Moist air at 37 °C leaves a culture vessel through an upright, water-cooled tube, where its water should condense and run back. In an open tube the middle of the stream would stay warm. A body hung inside the tube is to force the gas against the cold wall.

Heights count down from the crown that closes the tube's top.
- Cold tube: 20 mm bore, 92 mm long. Below it a funnel narrows to an 8 mm hole at 96 mm, the way in for gas and the way back for water.
- Crown: flat underside with a central recess, 10 mm across and 12 mm deep. The only outlet is a pipe of 4 mm bore from the top of that recess.
- Up to 8 L/min must pass without being throttled here.
- Fixed for good, central in the tube, and sterilised at 121 °C.
- 150 a year.

A 16 mm bar in the 20 mm bore leaves the gas a ring 2 mm wide, so none of it is far from the cold wall. The ring's area is π/4 × (20² - 16²) = 113 mm², ample beside the outlet pipe's 12.6 mm².

The bar hangs from a 9.9 mm spigot, 4 mm long, which centres it in the crown's recess for welding. Its shoulder then covers the recess, so the gas needs a way through the bar. A 6 mm cross hole, 8 mm below the crown, meets a 5 mm hole up the middle. That hole has 19.6 mm², still more than the pipe.

The bar is 86 mm long and ends 6 mm above the funnel. Its lower end is a 45° cone with a 2 mm tip, so that drops gather on the axis and fall towards the 8 mm hole.

I use solid 316L bright bar, turned at both ends. A hollow body would need sealed ends.

The part in build123d (millimetres):

```python
"""Displacer."""

from build123d import *

DISPLACER_D, DISPLACER_L, DISPLACER_SPIGOT, DISPLACER_VENT = 16, 86, 4, 8  # it leaves the gas a ring 2 wide along the cold wall
CROWN_BORE = 10
SPOUT_D = 6
DOWN = (Align.CENTER, Align.CENTER, Align.MAX)
CUT = Mode.SUBTRACT
TO_LEFT = Rot(0, -90, 0)


def turned(*corners, mode=Mode.ADD):
    """Revolves a profile of (diameter, z) corners about z; a third number chamfers that corner."""
    spots, points = [Vector(c[0] / 2, c[1]) for c in corners], []
    for k, (spot, corner) in enumerate(zip(spots, corners)):
        neighbours = spots[k - 1], spots[(k + 1) % len(spots)]
        points += [spot + (n - spot).normalized() * corner[2] for n in neighbours] if corner[2:] else [spot]
    revolve(Plane.XZ * Face(Wire.make_polygon(points)), Axis.Z, mode=mode)


def drilled(places, d, depth):
    """Holes that run down from each place."""
    with Locations(*places):
        Cylinder(d / 2, depth, align=DOWN, mode=CUT)


with BuildPart() as displacer:
    turned((0, -DISPLACER_L), (DISPLACER_D, -DISPLACER_L, 7), (DISPLACER_D, 0), (CROWN_BORE - 0.1, 0), (CROWN_BORE - 0.1, DISPLACER_SPIGOT), (0, DISPLACER_SPIGOT))
    drilled([(0, 0, DISPLACER_SPIGOT)], SPOUT_D - 1, DISPLACER_SPIGOT + DISPLACER_VENT)
    with Locations(Pos(0, 0, -DISPLACER_VENT) * TO_LEFT):
        Hole(SPOUT_D / 2)

result = displacer.part
```
